Two of these, facing each other, pick up frying baskets by a steel block on the handle. The block is 35 mm square and 50 mm high, with its diagonal along the jaws' travel.

Each finger bolts to a slide whose end face is 47 mm from the gripper's axis when open and moves in by up to 25 mm. That face has two M4 threads, 9 mm apart across the finger, each with a 7 mm centring sleeve standing 1.4 mm proud. It is 12 mm high, with the screws at mid-height. The finger passes through a notch 20.5 mm wide in the gripper's cover, which ends 10 mm beyond the screws. Keep the tip within 110 mm of them.

The gripper points down when it carries. Each finger pushes with 130 N, the filled basket weighs 3 kg, and everything is greasy. Allow for a 150 N knock at the tip. 600 a year.

Greasy metal should not be trusted to hold by friction, so the shape does the carrying. A 90° vee centres the block. A ledge at the tip, 4 mm thick and 2.5 mm proud of the flanks, stands under it. An 8 mm groove at the bottom of the vee clears the block's corner.

The vee is the same all along, so the finger is sawn from an extruded 6061-T6 section. Milling then cuts the flanks back above the ledge and frees the shank. The shank is 19 mm wide, which leaves 0.75 mm a side in the notch, and runs on down the back of the jaw as a rib.

A 150 N knock outward bends the finger most at its screw holes, where 10 × 6.4 mm is left: 150 × 91 / 68 = 200 MPa, below yield. Sideways, the sleeves carry it: 150 × 91 / 9 = 1,520 N each, in seats 1.6 mm deep. Grey anodising finishes the part.

The model, in FreeCAD:

```python
"""Finger. The z axis is the gripper's and points to the tip, so down when it carries. The screws lie at z = 177, and x is as with the jaws open."""

import math
import FreeCAD as App
import Part
from FreeCAD import Vector

CLEAR = {2: 2.4, 2.5: 2.9, 3: 3.4, 4: 4.5, 6: 6.6, 8: 9}
JAW_STROKE = 25
RACK_Z = 171
FINGER_X, FINGER_T, FINGER_W, FINGER_HOLES, FINGER_RIB, JAW_Z, JAW_W, FINGER_TIP, FINGER_ROOT = 47, 8, 19, 9, 7, 207, 50, 268, 5.5
FINGER_SCREW_Z, VEE_X, VEE_RELIEF, LEDGE, LEDGE_T = 177, 44.5, 8, 2.5, 4
FINGER_M, SLEEVE, SLEEVE_SEAT = 4, (5.3, 7, 3), 1.6  # a centring sleeve round each of a finger's screws: bore, outside, length

FINGER_SCREWS = [-FINGER_HOLES / 2, FINGER_HOLES / 2]


def finger_section():
    """A vee that centres the diamond block on a basket's handle, with a groove that clears the block's edge. The shank runs down its back as a rib."""
    tip, apex, wing = JAW_STROKE + 0.5, VEE_X - LEDGE * math.sqrt(2), FINGER_X + FINGER_T - FINGER_RIB
    half = [(FINGER_X + FINGER_T, FINGER_W / 2), (wing, FINGER_W / 2), (wing - (JAW_W - FINGER_W) / 2, JAW_W / 2), (tip, JAW_W / 2),
            (tip, apex - tip), (apex - VEE_RELIEF / 2, VEE_RELIEF / 2), (FINGER_X, VEE_RELIEF / 2)]
    return half + [(x, -y) for x, y in half[::-1]]


def finger_holes():
    """Two screws at mid-height of the slide's end face, and the seats of the sleeves that take the sideways moment."""
    holes = []
    for y in FINGER_SCREWS:
        start = Vector(FINGER_X, y, FINGER_SCREW_Z)
        holes.append(Part.makeCylinder(CLEAR[FINGER_M] / 2, FINGER_T, start, Vector(1, 0, 0)))
        holes.append(Part.makeCylinder(SLEEVE[1] / 2, SLEEVE_SEAT, start, Vector(1, 0, 0)))
    return holes


FINGER_TOP = RACK_Z + 0.5

points = [Vector(x, y, FINGER_TOP) for x, y in finger_section()]
finger = Part.Face(Part.makePolygon(points + points[:1])).extrude(Vector(0, 0, FINGER_TIP - FINGER_TOP))
finger = finger.cut(Part.makeBox(2 * FINGER_X, 2 * JAW_W, JAW_W, Vector(-FINGER_X, -JAW_W, JAW_Z - JAW_W)))

# the flanks are cut back above a ledge, which carries the block
flanks = Part.makeBox(JAW_W, JAW_W, FINGER_TIP - JAW_Z)
flanks.Placement = App.Placement(Vector(VEE_X, 0, JAW_Z - LEDGE_T), App.Rotation(Vector(0, 0, 1), 135))
finger = finger.cut(flanks)

# the wings are cut away beside the shank
for side in (1, -1):
    y = side * (FINGER_W + JAW_W) / 2
    beside = Part.makeBox(FINGER_X + FINGER_T, JAW_W, JAW_W, Vector(0, y - JAW_W / 2, JAW_Z - JAW_W))
    beside = beside.makeFillet(FINGER_ROOT, [e for e in beside.Edges if e.BoundBox.XLength > 1])
    finger = finger.cut(beside)

for hole in finger_holes():
    finger = finger.cut(hole)

result = finger.removeSplitter()
Part.show(result)
```
